A robot's wrist turns in one tapered roller bearing, and something outside must draw that bearing together without play. That is this part's job. It turns with the wrist.

Datum: the outer face of the fixed arm that holds the bearing; outward is positive.

- Wrist shaft: Ø17.02, ending 1 mm below the face, with an M6 thread in its end.
- Hole in the arm round the shaft: Ø26, open for at least 5 mm.
- Thrust bearing with its washers: 25.4 x 39.7 x 3.6, lying on the face.
- The preload must be set by hand at assembly, evenly round the bearing, and stay set.
- With the forearm rolled a quarter turn, payload and wrist pull along the axis with about 25 N.

Keep within 12 mm of the face. Dry rooms; 150 a year.

Tightening and adjusting are kept apart. One M6 screw clamps the cap hard on the shaft's end, and six M4 set screws in the cap then push the thrust bearing against the arm. That draws the shaft outward and seats the tapered bearing. The set screws are thread-locked.

They stand on a Ø32 circle, close to the middle of the needles' track, so the washer is pressed where it is loaded. The cap is 6 mm thick there, eight turns of thread.

The cap is turned from 6061-T6 bar, Ø43. A groove holds the thrust bearing: its Ø25.36 boss centres it, and its floor lies 0.4 mm behind it, so that only the screws touch. The rim stays 0.5 mm off the arm. The boss reaches 3 mm into the arm's hole and fits over the last 2 mm of the shaft, which centres the cap. The M6 head is sunk in a counterbore, and the outside ends 10 mm from the arm.

The model, in build123d:

```python
"""Wrist cap, turned about the y axis: the arm's outer face lies at y = -45, and outward is toward -y."""

import math
from typing import NamedTuple
from build123d import *

CLEARANCE = {2.5: 2.9, 3: 3.4, 4: 4.5, 5: 5.5, 6: 6.6}
COUNTERBORE = {3: 6, 4: 8, 5: 9.5, 6: 11}
LEAD_IN = 0.5
SNUG = 0.02
SLIP = 0.04


class Taper(NamedTuple):
    bore: float
    outside: float
    width: float
    cup: float


BASE_BEARING, SHOULDER_BEARING = Taper(45, 75, 20, 15.5), Taper(30, 62, 17.25, 14)  # 32009, 30206
WRIST_BEARING = Taper(17, 40, 13.25, 11)
BASE_JOURNAL, SHOULDER_JOURNAL, WRIST_JOURNAL = (bearing.bore + SNUG for bearing in (BASE_BEARING, SHOULDER_BEARING, WRIST_BEARING))
INCH_THRUST = (25.4, 39.7, 3.6)
CHEEK_Y0 = -45
JOURNAL_Y = -44
CAP_D, CAP_Y, CAP_CIRCLE, CAP_TURN, CAP_BOSS, CAP_SEAT = 43, -55, 32, -6, INCH_THRUST[0] - SLIP, -49
X = Vector(1, 0, 0)
Y = Vector(0, 1, 0)


def at(point, way, across=None):
    """A place whose z axis points the given way."""
    return Location(Plane(origin=point, z_dir=way, x_dir=across or (Y if abs(way.X) > 0.9 else X)))


def on_y(y, points, way=1):
    return [at((x, y, z), Y * way) for x, z in points]


def polar(radius, angle, centre=(0, 0)):
    return centre[0] + radius * math.cos(math.radians(angle)), centre[1] + radius * math.sin(math.radians(angle))


def ring(diameter, count, start=0, centre=(0, 0)):
    return [polar(diameter / 2, start + k * 360 / count, centre) for k in range(count)]


def bevelled(section):
    """The corners of a turned section (radius, station, chamfer), with the chamfers cut."""
    points = []
    for before, corner, after in zip(section[-1:] + section[:-1], section, section[1:] + section[:1]):
        if len(corner) == 2:
            points.append(corner)
            continue
        for other in (before, after):
            step = corner[2] / math.dist(corner[:2], other[:2])
            points.append((corner[0] + (other[0] - corner[0]) * step, corner[1] + (other[1] - corner[1]) * step))
    return points


def turn(section, axis=Axis.Z, mode=Mode.ADD):
    """Revolves a section about the x, y or z axis."""
    out = Y if axis.direction.X else X
    revolve(Face(Wire.make_polygon([out * r + axis.direction * s for r, s in bevelled(section)])), axis, mode=mode)


def sink(places, *steps):
    """Holes from each place down its z axis; steps are the (diameter, depth) corners of the hole's wall."""
    section = [(0, 0, 0), *[(d / 2, 0, -depth) for d, depth in steps], (0, 0, -steps[-1][1])]
    tool = Solid.revolve(Face(Wire.make_polygon(section)), 360, Axis.Z)
    with Locations(*places):
        add(tool, mode=Mode.SUBTRACT)


def drill(places, diameter, depth):
    sink(places, (diameter, 0), (diameter, depth))


CAP_RIM = CHEEK_Y0 - 0.5
WRIST_CAP = [(COUNTERBORE[6] / 2, CAP_Y), (CAP_D / 2, CAP_Y, 1), (CAP_D / 2, CAP_RIM), (INCH_THRUST[1] / 2 + 0.25, CAP_RIM), (INCH_THRUST[1] / 2 + 0.25, CAP_SEAT),
             (CAP_BOSS / 2, CAP_SEAT), (CAP_BOSS / 2, JOURNAL_Y + 2, LEAD_IN), ((WRIST_JOURNAL + SLIP) / 2, JOURNAL_Y + 2, 0.3), ((WRIST_JOURNAL + SLIP) / 2, JOURNAL_Y),
             (CLEARANCE[6] / 2, JOURNAL_Y), (CLEARANCE[6] / 2, CAP_SEAT), (COUNTERBORE[6] / 2, CAP_SEAT)]

with BuildPart() as cap:
    turn(WRIST_CAP, Axis.Y)
    drill(on_y(CAP_Y, ring(CAP_CIRCLE, 6, CAP_TURN), -1), 4, CAP_SEAT - CAP_Y)

result = cap.part
```
